Each slot of a servo motor's stator needs insulation between winding and iron.

- The pack is 46 mm long and has 36 slots; 20,000 motors a year make 720,000 pieces.
- A slot runs from 37 to 50.5 mm radius, is 3.1 mm wide at its inner end and has a round bottom of 2.5 mm radius. Its sides open at 5° each.
- The sheets line up within 0.2 mm.
- The winding heads begin 3 mm beyond each end of the pack.
- A separate strip closes the slot toward the bore and tucks inside this piece.
- The drive's link is 560 V; resin fills the slot afterwards, and a sensor keeps the copper below 130 °C.

I fold a strip of 0.25 mm polyester film into a U that follows the slot. Film this thin takes little copper space, and at these temperatures polyester serves. The strip is die-cut and folded hot round a mandrel so that it keeps its shape.

The U is drawn 0.11 mm smaller than the slot on each side. Sheets that are 0.2 mm out of line would otherwise scrape it on the way in. Its round bottom has an outer radius of about 2.4 mm, and its legs reach inward to 37.1 mm radius, where the closing strip laps them.

At 51 mm long it stands 2.5 mm out of the pack at each end. That covers the sharp edge of the last sheet and still ends before the winding head.

The model, in OpenSCAD:

```openscad
// Slot liner.

$fn = 96;

SHEET_T = 0.5;
SHEETS = 92;
STACK_L = SHEETS * SHEET_T;
SLOTS = 36;
TOOTH_W = 3.4;
SLOT_TOP = 37;  // the slot's ends are radii
SLOT_FLOOR = 50.5;
FILM_T = 0.25;
FILM_OVER = 2.5;
LINER_PLAY = 0.11;  // a side, since the sheets line up to 0.2
LINER_TOP = SLOT_TOP + LINER_PLAY;
FILM_L = STACK_L + 2 * FILM_OVER;
SLOT_ANGLE = 180 / SLOTS;
SLOT_SIN = sin(SLOT_ANGLE);
SLOT_R = (SLOT_FLOOR * SLOT_SIN - TOOTH_W / 2) / (1 + SLOT_SIN);

// Half the width of the slot that lies along +X, between parallel teeth.
function slot_half_width(x, inset = 0) =
    (x * SLOT_SIN - TOOTH_W / 2 - inset) / cos(SLOT_ANGLE);

// A round-bottomed slot along +X, from the radius top outward.
module slot_outline(top, inset = 0) {
    r = SLOT_R - inset;
    centre = SLOT_FLOOR - SLOT_R;
    w = slot_half_width(top, inset);
    sweep = 90 + SLOT_ANGLE;  // the arc meets the flanks at a tangent
    steps = $fn / 2;
    polygon(concat(
        [for (i = [0 : steps])
            let (a = sweep * (2 * i / steps - 1))
            [centre + r * cos(a), r * sin(a)]],
        [[top, w], [top, -w]]
    ));
}

linear_extrude(FILM_L)
    difference() {
        slot_outline(LINER_TOP, LINER_PLAY);
        slot_outline(LINER_TOP - 1, LINER_PLAY + FILM_T);
    }
```
